- Stiffener for the top of a sheet-steel bridge over a bag conveyor.
- The bridge's top is a flat strip of 3 mm mild steel, 260 mm wide. It spans 880 mm between its two bent-down legs.
- Bags pass underneath, so the stiffener must lie on the upper side.
- Someone may lean on the middle of the span with 200 N. The strip alone would sag by about 24 mm.
- The bridge is painted after the stiffener is on.
- Quantity: 100 a year.

The strip is strong enough but far too limp, so height is what it lacks. A flat bar on edge adds it with the least steel: 6 mm thick, 19 mm high and 610 mm long, laser cut from S235 and welded on.

Together with the strip it raises the second moment of area from 585 to about 16,000 mm⁴, some 27 times. Under 200 N at mid-span the rib's top edge sees about 52 MPa.

The rib is welded on 20 mm in from the edge where the bags come out, 160 mm from the straight leg and 110 mm from the cranked one. As it is off the middle of the strip, 200 N on the centre line also twists the strip. The sag there is about 4 mm, half of it from the twist, and it grows towards the other edge.

It need not reach the legs. Bending falls off towards them, and at 160 mm from a leg the bare strip carries 100 N × 160 mm on 390 mm³, or 41 MPa. Stopping short also keeps the rib clear of the bends.

The two upper corners are rounded to 4 mm, since hands come near them.

The model, in CadQuery:

```python
"""Bridge rib, where it stands in the cell: z is up from the floor; x runs along the conveyor and y across it, both from the robot's upright axis."""

import cadquery as cq

SHEET = 3
WALL = 6
BRIDGE_X = 3170
BRIDGE_L = 260
BRIDGE_TOP = 1248

front = BRIDGE_X - BRIDGE_L / 2 + 20

rib = (
    cq.Workplane("XY", origin=(front, -20, BRIDGE_TOP + SHEET))
    .box(WALL, 590 + 20, 22 - SHEET, centered=False)
    .edges("|X and >Z")
    .fillet(4)
)

result = rib
```
